This piece tops a lift and carries a picking head that slides forward on it. The datum is the lift screw's axis, with y to the rear. Four posts below have M3 threads at x and y of ±20 mm. On top lie a 9 mm guide rail along x = 0, 64 mm long, with M3 screws at y = -11, 9 and 29, and a toothed rack at x = 27, from y = -9 to 38, threaded from below at y = -1 and 31. A stop post, also threaded from below, stands at x = 16, y = -3. Drawn in, the head brings down two spines at x = ±26 to ±34 that reach back to y = -13. The rack takes 150 N along y, 24.4 mm above this piece, and the head weighs about 0.5 kg. Two are needed a year.

Everything here needs only flat faces, so a laser-cut plate does it: 5052-H32 aluminium, 3.04 mm thick, 78 mm wide and 65 mm deep. The rail is screwed from above into tapped M3 holes. Rack and stop post have their own threads, so they get clearance holes and screws from below, as do the four lift posts from above.

The rack's load decides how firmly it must sit. 150 N at 24.4 mm is 3.7 N m; over the 32 mm between its screws that is about 114 N in one screw, which M3 carries easily.

The head's spines would strike the front corners, so both are notched from x = 25 outward and 12 mm deep. That leaves 1 mm beside and behind each spine. The front post holes keep 3.3 mm of metal to the notches.

The part in CadQuery (millimetres):

```python
"""Platform. Origin on its top face, on the lead screw's line."""

import cadquery as cq

PLATE = 3.04
M3 = 3
M3_CLEAR = 3.4
RAIL_PITCH = 20
LIFT_Y = -85
LIFT_POSTS = 40
PLATFORM_W, PLATFORM_Y = 78, (-109, -44)
REACH_RAIL_HOLES = 3
REACH_RAIL_Y = -76
STOP_POST = (16, -88)
REACH_SPARE = 1
GEAR_W = 5
RACK_SCREWS = (-28, 4)
HEAD_Y = -132
REACH_SERVO = (24.5, 74)
SPINE_X = (26, 34)
SPINE_Y = (22, 33)
SIDES = (-1, 1)


def rail_holes(count):
    return [(k - (count - 1) / 2) * RAIL_PITCH for k in range(count)]


RACK_AT = (REACH_SERVO[0] + GEAR_W / 2, HEAD_Y + REACH_SERVO[1])
RACK_SPOTS = [(RACK_AT[0], RACK_AT[1] + y) for y in RACK_SCREWS]


def shift(spots):
    return [(x, y - LIFT_Y) for x, y in spots]


# room for the head's spines
spine_room = (
    cq.Workplane("XY")
    .pushPoints(shift([(side * (SPINE_X[0] + 9), HEAD_Y + SPINE_Y[1] + REACH_SPARE - 9) for side in SIDES]))
    .rect(20, 20)
    .extrude(-PLATE)
    .edges("|Z")
    .fillet(2)
)

platform = (
    cq.Workplane("XY")
    .center(0, sum(PLATFORM_Y) / 2 - LIFT_Y)
    .rect(PLATFORM_W, PLATFORM_Y[1] - PLATFORM_Y[0])
    .extrude(-PLATE)
    .edges("|Z")
    .fillet(4)
    .cut(spine_room)
)

platform = (
    platform
    .faces(">Z")
    .workplane(origin=(0, 0, 0))
    .rarray(LIFT_POSTS, LIFT_POSTS, 2, 2)
    .hole(M3_CLEAR)
    .faces(">Z")
    .workplane(origin=(0, 0, 0))
    .pushPoints(shift(RACK_SPOTS + [STOP_POST]))
    .hole(M3_CLEAR)
    .faces(">Z")
    .workplane(origin=(0, 0, 0))
    .pushPoints(shift([(0, REACH_RAIL_Y + y) for y in rail_holes(REACH_RAIL_HOLES)]))
    .hole(M3)
)

result = platform
```
